This part carries the side tools of a tray-folding station and moves in and out by 40 mm when the tray width changes. The tray is 300 mm long. Datum: the tray's centre, x along the tray, y outward.

- Below: two guide blocks at x = ±105, y = 310, each with four M5 holes at ±16 in x and ±18 in y. A screw nut has two M5 holes at x = ±13, y = 371.5.
- Above: two pusher cylinders, held by M5 screws from above at x = ±105 ±14, y = 262 and 345. A plough stand takes four M6 screws from below at x = ±40, y = 300 and 335.
- Ends: an upright arm on each, clear of the tray's length, with two M6 screws at y = 250 and 320.

The plough pulls up with 420 N in the middle while the arms pull down with 210 N each. A roller reaches out to y = 190. We need 120 a year.

Everything meets on one flat plate, so it is milled from 6061 tooling plate, which is flat as bought.

It is 306 mm long, which puts the arms 3 mm beyond each end of the tray. It runs from y = 235 to 385, well clear of the roller.

The thickness is 12 mm. An M6 thread in the end faces then keeps 3 mm of metal above and below. Bending is mild: 210 N at about 159 mm is 33 N m, and 33,000 / (150 x 12² / 6) gives 9 N/mm², even with no help from the rails.

The screws for the guide blocks and the nut are counterbored, so their heads stay below the top face, where the cylinders lie. The cylinders' own holes are tapped through, and the stand's are plain for screws from below. All the hole patterns are machined to the same datum, so the tools keep their places relative to each other.

CAD program (build123d, mm):

```python
"""Slide table."""

from itertools import product as combinations
from typing import NamedTuple
from build123d import *

UP = (0, 0, 1)
DOWN = (0, 0, -1)
RIGHT = (1, 0, 0)
LEFT = (-1, 0, 0)
BOX_L = 300
PUSH_STROKE = 75
SLIDE_W = BOX_L + 6
SLIDE_Y0 = 235
SLIDE_Y1 = 385
SLIDE_T = 12
SLIDE_RAIL_X = 105
SLIDE_RUNNER_Y = 310
ROLLER_ARM_SCREW_YS = (250, 320)
PUSHER_X = 105
PUSHER_FACE_Y = 230
PLOUGH_STAND_SCREW_YS = (300, 335)
WIDTH_NUT_T = 25
WIDTH_NUT_Y = SLIDE_Y1 - 1 - WIDTH_NUT_T


class Guided(NamedTuple):
    """Catalogue sizes of a guided air cylinder."""
    bore: int
    stroke: int
    width: int
    thick: int
    plate: int
    gap: int
    rod: int
    guide_pitch: int
    hole_pitch: int
    screw: int


PUSH_CYLINDER = Guided(20, PUSH_STROKE, 83, 36, 10, 6, 10, 54, 28, 5)
GUIDED_DEAD_LENGTH = 37
PITCH = {3: 0.5, 4: 0.7, 5: 0.8, 6: 1, 8: 1.25, 10: 1.5, 12: 1.75, 14: 2, 16: 2}
TAP_DRILL = {3: 2.5, 4: 3.3, 5: 4.2, 6: 5, 8: 6.8, 10: 8.5, 12: 10.2, 14: 12, 16: 14}
CLEARANCE = {3: 3.4, 4: 4.5, 5: 5.5, 6: 6.6, 8: 9, 10: 11, 12: 13.5}
COUNTERBORE = {4: 8, 5: 10, 6: 11, 8: 15, 10: 18, 12: 20}


class Bore(NamedTuple):
    """A hole: where it enters, which way and how deep it runs, and how it is finished."""
    kind: str
    d: float
    at: tuple
    along: tuple
    depth: float
    size: int = 0  # the screw that it takes
    sunk: float = 0  # depth of its counterbore
    cone: float = 0  # diameter of its countersink
    pilot: float = 0  # how far the drill runs on past the tap or the reamer
    pitch: float = 0


def about(half, middle=0):
    return middle - half, middle + half


def grid(xs, ys, zs):
    return list(combinations(*[v if isinstance(v, (tuple, list)) else [v] for v in (xs, ys, zs)]))


def clear(size, points, depth, along=DOWN, sunk=0, cone=False):
    return [Bore("clear", CLEARANCE[size], p, along, depth, size, sunk, 2.24 * size if cone else 0) for p in points]


def tapped(size, points, depth, along=DOWN, blind=False, pitch=0):
    return [Bore("tap", size, p, along, depth, size, pilot=3 * PITCH[size] if blind else 0, pitch=pitch or PITCH[size]) for p in points]


def drill(holes):
    """Cuts holes in the part that is being built."""
    tools = []
    for h in holes:
        mouth = Plane(origin=h.at, z_dir=h.along)
        tools.append(Solid.make_cylinder(h.d / 2, h.depth, mouth))
        if h.pilot:
            tools.append(Solid.make_cylinder((TAP_DRILL[h.size] if h.size else h.d) / 2, h.pilot, mouth.offset(h.depth)))
        if h.sunk:
            tools.append(Solid.make_cylinder(COUNTERBORE[h.size] / 2, h.sunk, mouth))
        if h.cone:
            tools.append(Solid.make_cone(h.cone / 2, h.d / 2, (h.cone - h.d) / 2, mouth))
    if tools:
        add(tools, mode=Mode.SUBTRACT)


def block(xs, ys, zs, mode=Mode.ADD):
    with Locations((sum(xs) / 2, sum(ys) / 2, sum(zs) / 2)):
        Box(*[abs(b - a) for a, b in (xs, ys, zs)], mode=mode)


RUNNER_SCREWS = grid(about(18), about(16), 0)  # block of a size 20 rail


def shifted(points, xs, ys, z):
    """A hole pattern, repeated about each x and y."""
    return [(x + a, y + b, z) for x, y, _ in grid(xs, ys, 0) for a, b, _ in points]


def body_length(unit):
    return unit.stroke + GUIDED_DEAD_LENGTH


def mount_offsets(unit):
    """How far the two pairs of mounting holes lie behind the face of the tool plate."""
    return unit.plate + unit.gap + 16, unit.plate + unit.gap + body_length(unit) - 13


SLIDE_RUNNER_BOLTS = clear(5, shifted([(y, x, z) for x, y, z in RUNNER_SCREWS], about(SLIDE_RAIL_X), SLIDE_RUNNER_Y, SLIDE_T), SLIDE_T, sunk=5.5)
WIDTH_NUT_SCREW_X = 13
WIDTH_NUT_BOLTS = clear(5, grid(about(WIDTH_NUT_SCREW_X), WIDTH_NUT_Y + WIDTH_NUT_T / 2, SLIDE_T), SLIDE_T, sunk=5.5)
PLOUGH_STAND_POINTS = grid(about(40), PLOUGH_STAND_SCREW_YS, 0)
PLOUGH_STAND_BOLTS = clear(6, PLOUGH_STAND_POINTS, SLIDE_T, UP)
SLIDE_TABLE_HOLES = (SLIDE_RUNNER_BOLTS + WIDTH_NUT_BOLTS + PLOUGH_STAND_BOLTS
                     + tapped(5, shifted(grid(about(PUSH_CYLINDER.hole_pitch / 2), mount_offsets(PUSH_CYLINDER), 0), about(PUSHER_X), PUSHER_FACE_Y, SLIDE_T), SLIDE_T)
                     + [h for way in (LEFT, RIGHT) for h in tapped(6, grid(-way[0] * SLIDE_W / 2, ROLLER_ARM_SCREW_YS, SLIDE_T / 2), 16, way, blind=True)])
xs = about(SLIDE_W / 2)
ys = (SLIDE_Y0, SLIDE_Y1)
zs = (0, SLIDE_T)
holes = SLIDE_TABLE_HOLES

with BuildPart() as part:
    block(xs, ys, zs)
    drill(holes)

result = part.part
```
